At the lower end of a magnetically levitated pump shaft, turning at 36,500 rpm, this nut holds a thrust disc of 12 mm bore and is also what two fixed sensors look at. Measured from the disc's lower face, the shaft's M8 thread reaches 9.5 mm down; an 8 mm inductive position sensor on the axis and a 4 mm magnetic speed pickup at 8 mm radius both have their tips at 17.8 mm and need a 0.8 mm gap, inside a fixed bore of 26 mm. The axial magnet can press the disc on the nut with at most about 600 N (296 N centred × (0.5/0.35)² with the gap at its smallest), the surroundings are vacuum and nitrogen with some chlorine when the purge is off, the nut is tightened, with epoxy to lock its thread, before the bore closes round it, and 600 are needed a year.

The two sensors set the length: 17.8 mm less the 0.8 mm gap leaves 17 mm. The thread is 11.5 mm deep and its hole 14 mm, milled flat at the bottom, so 3 mm of solid steel closes the end as a target; a drill's point would reach 2 mm deeper and leave only 1 mm.

A 3 mm hole in that end, at 8 mm radius, passes the pickup once a turn. It begins 6.5 mm from the axis, so the position sensor, 4 mm in radius, always sees an unbroken face. An equal hole in the opposite end, on the other side of the axis, cancels its static imbalance.

At 22 mm across, the nut runs 2 mm clear of the bore. Spinning loads it little: 7,850 × (0.011 × 3,822)² = 14 MPa. Two flats, 20 mm apart and 8 mm high at the closed end, take a spanner.

It is turned from 42CrMo4 bar, because the speed pickup needs a magnetic steel, and nickel-plated against the gas.

The part in OpenSCAD (millimetres):

```openscad
// Shaft nut. Its closed end is the axial sensor's target, and the hole there marks each turn; a second hole balances it.
// The closed end is at z = 0, and the disc's lower face at z = 17.

$fn = 96;

eps = 0.01;

PITCH = 1.25;  // M8
EDGE = 0.5;
NUT_M = 8;
NUT_R = 11;
NUT_H = 17;
NUT_THREAD = 11.5;
NUT_AF = 20;
NUT_FLAT_H = 8;
PIN_R = 8;
PIN_D = 3;

module chamfered_cylinder(r, h, edge) {
    rotate_extrude()
        polygon([
            [0, 0], [r - edge, 0], [r, edge],
            [r, h - edge], [r - edge, h], [0, h]
        ]);
}

// Blind thread down from z = 0, drilled two pitches deeper.
module tap(m, pitch, depth) {
    translate([0, 0, -depth])
        cylinder(d = m, h = depth + eps);
    translate([0, 0, -depth - 2 * pitch])
        cylinder(d = m - pitch, h = depth + 2 * pitch + eps);
}

module nut() {
    difference() {
        chamfered_cylinder(NUT_R, NUT_H, EDGE);

        translate([0, 0, NUT_H])
            tap(NUT_M, PITCH, NUT_THREAD);

        // Mark in the closed end, balancing hole in the open end
        translate([PIN_R, 0, -eps])
            cylinder(d = PIN_D, h = PIN_D + eps);
        translate([-PIN_R, 0, NUT_H - PIN_D])
            cylinder(d = PIN_D, h = PIN_D + eps);

        // Wrench flats
        for (side = [0, 1])
            mirror([0, side, 0])
                translate([-NUT_AF / 2, NUT_AF / 2, -eps])
                    cube([NUT_AF, NUT_R, NUT_FLAT_H + eps]);
    }
}

nut();
```
